Design the lid of a standard servo. It closes the gear room, mounts the servo and stops its output. Millimetres; z from the base, x from the middle.

- Sits at z 27.2 on a case 40.1 × 19.8, whose locating lips rise 0.8, set in 1.05 from its outside.
- Mounting: four 4.7 holes on 48.6 × 9.5, for rubber mounts slid in from the ends.
- Upper output bearing, 10 × 2.5, x 10.1, from z 36.2: up to 240 N radial. A Ø6 shaft passes out; the horn's hub starts at z 40.6.
- Pin bushes Ø3.5 × 2, from z 35.3, at x −0.9 and −10.5; pins end at z 37.4.
- Output wheel Ø17.1, top z 32.4. Its lug, 3.2 wide and 7.2 long, with its top at z 36 near the shaft and 35.5 at the end, must stop 95° either side of +x, with 1.99 N·m.
- Wheel Ø15.7, x −0.9, z 32.8–35.
- 2 mm screws from below at (±17.5, ±7.5), tips at z 31.3.
- Label 10.6 × 16.

100,000 a year.

The lid takes bearing load, stop load and screw threads, so it is moulded in PA6-GF30 with walls of about 1 mm.

Ears 2.6 thick span 56, with slots open to the ends for the rubber mounts and a pointed gusset at each end wall. The roof steps up only where needed: a round step over the output, a platform over the pins with a 0.1 deep label recess, and a two-tier boss round the bearing.

The bearing seat is 9.97, so the outer ring is pressed 0.03 tight. A relief above it keeps the inner ring free. Ribs tie the bearing and bush bosses to the walls.

Two blocks, joined to ceiling and side wall, meet the lug at ±95°. Contact is at about 5.9 mm, so 1.99 N·m gives 337 N. On some 1.9 × 2.7 mm that is 66 MPa. Each block is cored Ø1.6 so that the roof doesn't sink over it.

Screw pilots are 1.65, and the screws form 4.1 mm of thread.

The part in CadQuery (millimetres):

```python
"""Top shell."""

from math import radians, tan
import cadquery as cq

BODY_L, BODY_W, BODY_R = 40.5, 20.2, 0.5  # at the lower seam; fits the standard-servo cut-out, 41 x 20.7
DRAFT = 0.5
LOWER_SEAM, UPPER_SEAM, SHOULDER, STEP_TOP, PLATFORM_TOP = 5.6, 27.2, 36.1, 38, 38.5
LID_WALL = 1
ROOT_R = 0.3
EDGE_R = 0.25
RIM_W, RIM_H = 0.35, 0.2  # fine ledge round the shoulder
SCREW_X, SCREW_Y = 17.5, 7.5
SCREW_PILOT = 1.65
PILOT_TOP = 34.5
LID_POST_R = 1.75
EAR_SPAN, EAR_T, EAR_R = 56, 2.6, 2
EAR_HOLE, EAR_SLOT, EAR_PITCH_X, EAR_PITCH_Y = 4.7, 2.6, 48.6, 9.5  # standard-servo mounting, for rubber mounts and eyelets
GUSSET_TIP, GUSSET_H, GUSSET_T, GUSSET_RIDGE, EAR_BLEND = 26.8, 1.7, 1.6, 0.5, 0.3
STEP_R, STEP_DRAFT, STEP_BLEND = 9.75, 3, 2
PLATFORM_W, PLATFORM_FROM, PLATFORM_TO = 17.3, -14.7, -1.4
BULGE_R, BULGE_BLEND, NUB_R = 6.5, 1, 2.3
BOSS_D, BOSS_TOP, TIER_D, TIER_TOP, SHAFT_HOLE = 13.2, 39.3, 11.2, 39.7, 6.3
LABEL_L, LABEL_W, LABEL_T, LABEL_R, LABEL_X = 10.6, 16, 0.1, 0.8, -7.8
SEAT_BOSS_D, BUSH_BOSS_D, RIB = 12.2, 5.7, 0.8
STOP_GAP, STOP_REACH = 0.5, 12  # over the output wheel; a length that runs past the walls
STOP_CORE_D, STOP_CORE_AT = 1.6, (5.5, 7.2)  # each stop is cored, so that the lid doesn't sink over it
SEAT_LEAD_IN = (0.15, 0.4)
MOTOR_PINION, FIRST_WHEEL = (0.3, 11, 0.35, 0.04), (0.3, 53, -0.45, 0.04)
THIRD_WHEEL = (0.4, 38, -0.4, 0.025)
THIRD_PINION, OUTPUT_WHEEL = (0.5, 11, 0.4, 0.02), (0.5, 33, -0.4, 0.02)
OUT_X = 10.1
STOP_AT = 95
CENTRE_X = OUT_X - THIRD_PINION[0] * (THIRD_PINION[1] + OUTPUT_WHEEL[1]) / 2
FAR_X = CENTRE_X - MOTOR_PINION[0] * (MOTOR_PINION[1] + FIRST_WHEEL[1]) / 2
PIN_D = 2
PIN_PLAY = 0.3
BUSH_L = 2
BUSH_SEAT = 3.47
BUSH_PROUD = 0.2
LID_BUSH_Z = 35.3
LEAD_IN = 0.3
OUTPUT_Z = 26.1
HUB_H = 1.8
OUTPUT_FACE = 4.5
SINTER_DRAFT = 6
WHEEL_TOP = OUTPUT_Z + HUB_H + OUTPUT_FACE
UPPER_BEARING = (6, 10, 2.5)
UPPER_BEARING_Z = 36.2
UPPER_SEAT = 9.97
RING_RELIEF = 0.2
UPPER_RELIEF_D = 8.8
LUG_W = 3.2
WHEEL_GAP = 0.3


def level(z):
    return cq.Workplane("XY", origin=(0, 0, z))


def rounded(length, width, radius):
    """Sketch of a rectangle with rounded corners."""
    return cq.Sketch().rect(length, width).vertices().fillet(radius).reset()


def case_size(z, inset=0):
    """Length and width of the drafted case at height z, less an inset all round."""
    less = 2 * ((z - LOWER_SEAM) * tan(radians(DRAFT)) + inset)
    return BODY_L - less, BODY_W - less


def tip_radius(gear):
    module, count, shift, _ = gear
    return module * (count / 2 + 1 + shift)


def room(mouth, floor, wall, post):
    """A shell's inside between its four screw posts, from the height of its mouth to that of its floor."""
    length, width = case_size(mouth, wall)
    outline = (
        cq.Sketch()
        .rect(length, 2 * (SCREW_Y - post))
        .rect(2 * (SCREW_X - post), width)
        .clean()
        .reset()
        .vertices(cq.selectors.BoxSelector((-SCREW_X, -SCREW_Y, -1), (SCREW_X, SCREW_Y, 1)))
        .fillet(post)
        .reset()
        .vertices(">X or <X or >Y or <Y")
        .fillet(BODY_R)
        .reset()
    )
    return level(mouth).placeSketch(outline).extrude(floor - mouth, taper=DRAFT).edges(">Z").fillet(ROOT_R)


def stops():
    """The output's two stops: blocks between the lug's flank and the third wheel, joined to ceiling and side wall."""
    foot = WHEEL_TOP + STOP_GAP
    height = STEP_TOP - foot
    clear = tip_radius(THIRD_WHEEL) + WHEEL_GAP
    return (
        cq.Workplane("YZ")
        .polyline([
            (lug_flank(foot), foot),
            (lug_flank(STEP_TOP), STEP_TOP),
            (STOP_REACH / 2, STEP_TOP),
            (STOP_REACH / 2 - 0.1, foot),
        ])
        .close()
        .extrude(STOP_REACH)
        .rotate((0, 0, 0), (0, 0, 1), STOP_AT)
        .translate((OUT_X, 0, 0))
        .cut(cq.Solid.makeCone(clear + 0.1, clear, height, cq.Vector(CENTRE_X, 0, foot)))
        .cut(cq.Solid.makeCone(STOP_CORE_D / 2, STOP_CORE_D / 2 - 0.05, height, cq.Vector(*STOP_CORE_AT, foot)))
        .mirror("XZ", union=True)
    )


def lug_flank(z):
    """Half the width of the stop lug at height z."""
    return LUG_W / 2 - (z - WHEEL_TOP) * tan(radians(SINTER_DRAFT))


def make_top_shell():
    length, width = case_size(UPPER_SEAM)
    ear_top, ceiling, step_foot, stop_foot = UPPER_SEAM + EAR_T, SHOULDER - LID_WALL, SHOULDER - 0.4, WHEEL_TOP + STOP_GAP

    # walls and mounting ears
    shell = (
        level(UPPER_SEAM)
        .placeSketch(rounded(length, width, BODY_R))
        .extrude(SHOULDER - RIM_H - UPPER_SEAM, taper=DRAFT)
        .edges(">Z")
        .fillet(EDGE_R / 2)
    )
    rim = (
        level(SHOULDER - RIM_H)
        .placeSketch(rounded(*case_size(SHOULDER, RIM_W), BODY_R - RIM_H))
        .extrude(RIM_H, taper=STEP_DRAFT)
        .edges(">Z")
        .fillet(EDGE_R / 2)
    )
    ears = (
        level(UPPER_SEAM)
        .placeSketch(rounded(EAR_SPAN, width, EAR_R))
        .extrude(EAR_T, taper=DRAFT)
        .edges(">Z")
        .fillet(EDGE_R)
    )
    holes = level(UPPER_SEAM).rarray(EAR_PITCH_X, EAR_PITCH_Y, 2, 2).circle(EAR_HOLE / 2).extrude(EAR_T)
    slots = level(UPPER_SEAM).rarray(EAR_PITCH_X + EAR_HOLE, EAR_PITCH_Y, 2, 2).rect(EAR_HOLE, EAR_SLOT).extrude(EAR_T)
    shell = shell.union(rim).union(ears).cut(holes).cut(slots)

    # each ear blends into the end wall, and has a pointed gusset
    root = case_size(ear_top)[0] / 2
    hollow = (
        cq.Workplane("XZ")
        .moveTo(root + EAR_BLEND - 0.01, ear_top + EAR_BLEND + 0.01)
        .circle(EAR_BLEND + 0.02)
        .extrude(width / 2, both=True)
    )
    blend = (
        cq.Workplane("XZ")
        .moveTo(root, ear_top)
        .rect(2 * EAR_BLEND, 2 * EAR_BLEND)
        .extrude(width / 2 - BODY_R, both=True)
        .cut(hollow)
    )
    sections = []
    for x, share in ((root - 0.2, 1), (GUSSET_TIP, 0.04)):
        foot, ridge = share * GUSSET_T / 2, share * GUSSET_RIDGE / 2
        top = ear_top + share * GUSSET_H
        points = [(x, -foot, ear_top), (x, foot, ear_top), (x, ridge, top), (x, -ridge, top)]
        sections.append(cq.Wire.makePolygon([cq.Vector(*p) for p in points], close=True))
    gusset = blend.union(cq.Solid.makeLoft(sections, True))
    shell = shell.union(gusset).union(gusset.mirror("YZ"))

    # round step over the output gear
    outline = (
        cq.Sketch()
        .push([(OUT_X, 0)])
        .circle(STEP_R)
        .push([((OUT_X + PLATFORM_TO - 2) / 2, 0)])
        .rect(OUT_X - PLATFORM_TO + 2, PLATFORM_W)
        .clean()
        .reset()
        .vertices(cq.selectors.BoxSelector((0, -STEP_R, -1), (OUT_X, STEP_R, 1)))
        .fillet(STEP_BLEND)
        .reset()
    )
    step = (
        level(step_foot)
        .placeSketch(outline)
        .extrude(STEP_TOP - step_foot, taper=STEP_DRAFT)
        .edges(">Z")
        .fillet(EDGE_R)
    )

    # label platform, with a nub over the centre pin and a bulge round the far pin
    outline = (
        cq.Sketch()
        .push([(FAR_X, 0)])
        .circle(BULGE_R)
        .push([(CENTRE_X, 0)])
        .circle(NUB_R)
        .push([((PLATFORM_FROM + PLATFORM_TO) / 2, 0)])
        .rect(PLATFORM_TO - PLATFORM_FROM, PLATFORM_W)
        .clean()
        .reset()
        .vertices(">Y or <Y")
        .fillet(BODY_R)
        .reset()
        .vertices(cq.selectors.BoxSelector((PLATFORM_FROM - 0.01, -BULGE_R, -1), (PLATFORM_FROM + 0.01, BULGE_R, 1)))
        .fillet(BULGE_BLEND)
        .reset()
    )
    platform = (
        level(step_foot)
        .placeSketch(outline)
        .extrude(PLATFORM_TOP - step_foot, taper=STEP_DRAFT)
        .edges(">Z")
        .fillet(EDGE_R / 2)
    )
    label = (
        cq.Workplane("XY", origin=(LABEL_X, 0, PLATFORM_TOP - LABEL_T))
        .placeSketch(rounded(LABEL_L + 0.2, LABEL_W + 0.2, LABEL_R + 0.1))
        .extrude(LABEL_T)
    )
    shell = shell.union(step).union(platform).cut(label)

    # two-tier bearing boss
    for diameter, top in ((BOSS_D, BOSS_TOP), (TIER_D, TIER_TOP)):
        tier = (
            cq.Workplane("XY", origin=(OUT_X, 0, STEP_TOP))
            .circle(diameter / 2)
            .extrude(top - STEP_TOP, taper=1)
            .edges(">Z")
            .fillet(EDGE_R)
        )
        shell = shell.union(tier)

    # gear room
    inner_w = PLATFORM_W - 2 * LID_WALL - 0.2
    inner_l = OUT_X - PLATFORM_FROM - LID_WALL - 0.1
    outline = (
        cq.Sketch()
        .push([(OUT_X, 0)])
        .circle(STEP_R - LID_WALL - 0.1)
        .push([(OUT_X - inner_l / 2, 0)])
        .rect(inner_l, inner_w)
        .push([(FAR_X, 0)])
        .circle(BULGE_R - LID_WALL - 0.1)
        .clean()
        .reset()
    )
    upper_room = level(ceiling - ROOT_R).placeSketch(outline).extrude(STEP_TOP - SHOULDER + ROOT_R, taper=1)
    wheel_room = (
        cq.Workplane("XY", origin=(CENTRE_X, 0, ceiling))
        .circle(tip_radius(THIRD_WHEEL) + WHEEL_GAP)
        .extrude(WHEEL_GAP)
    )
    # bosses for bearing and bushes, tied by ribs
    pins = [(CENTRE_X, 0), (FAR_X, 0)]
    boss_h = STEP_TOP - UPPER_BEARING_Z
    bosses = (
        level(UPPER_BEARING_Z)
        .pushPoints([(OUT_X, 0)])
        .circle(SEAT_BOSS_D / 2)
        .extrude(boss_h)
        .pushPoints([(0, 0)])
        .rect(length, RIB)
        .extrude(boss_h)
        .pushPoints(pins)
        .rect(RIB, width)
        .extrude(boss_h)
    )
    bush_bosses = level(LID_BUSH_Z + BUSH_PROUD).pushPoints(pins).circle(BUSH_BOSS_D / 2).extrude(BUSH_L)
    inside = (
        room(UPPER_SEAM, ceiling, LID_WALL, LID_POST_R)
        .union(upper_room)
        .union(wheel_room)
        .cut(bosses)
        .cut(bush_bosses)
        .cut(stops())
    )
    shell = shell.cut(inside)

    # the bearing's way past the stops, its seat, bush seats and screw pilots
    seat_top, mouth = UPPER_BEARING_Z + UPPER_BEARING[2], UPPER_SEAT / 2 + SEAT_LEAD_IN[0]
    bearing_seat = (
        cq.Workplane("XZ", origin=(OUT_X, 0, 0))
        .polyline([
            (0, stop_foot),
            (mouth + 0.03, stop_foot),
            (mouth, UPPER_BEARING_Z),
            (UPPER_SEAT / 2, UPPER_BEARING_Z + SEAT_LEAD_IN[1]),
            (UPPER_SEAT / 2, seat_top),
            (UPPER_RELIEF_D / 2, seat_top),
            (UPPER_RELIEF_D / 2, seat_top + RING_RELIEF),
            (SHAFT_HOLE / 2, seat_top + RING_RELIEF),
            (SHAFT_HOLE / 2, TIER_TOP),
            (0, TIER_TOP),
        ])
        .close()
        .revolve(360, (0, 0), (0, 1))
    )
    shell = shell.cut(bearing_seat)
    bush_mouth, bush_top = LID_BUSH_Z + BUSH_PROUD, LID_BUSH_Z + BUSH_L
    for x in (CENTRE_X, FAR_X):
        bush_seat = (
            cq.Workplane("XZ", origin=(x, 0, 0))
            .polyline([
                (0, bush_mouth),
                (BUSH_SEAT / 2 + SEAT_LEAD_IN[0], bush_mouth),
                (BUSH_SEAT / 2, bush_mouth + LEAD_IN),
                (BUSH_SEAT / 2, bush_top),
                (PIN_D / 2 + 0.2, bush_top),
                (PIN_D / 2 + 0.2, bush_top + PIN_PLAY),
                (0, bush_top + PIN_PLAY),
            ])
            .close()
            .revolve(360, (0, 0), (0, 1))
        )
        shell = shell.cut(bush_seat)
    pilots = (
        level(UPPER_SEAM)
        .rarray(2 * SCREW_X, 2 * SCREW_Y, 2, 2)
        .circle(SCREW_PILOT / 2)
        .extrude(PILOT_TOP - UPPER_SEAM)
    )
    return shell.cut(pilots)


result = make_top_shell()
```
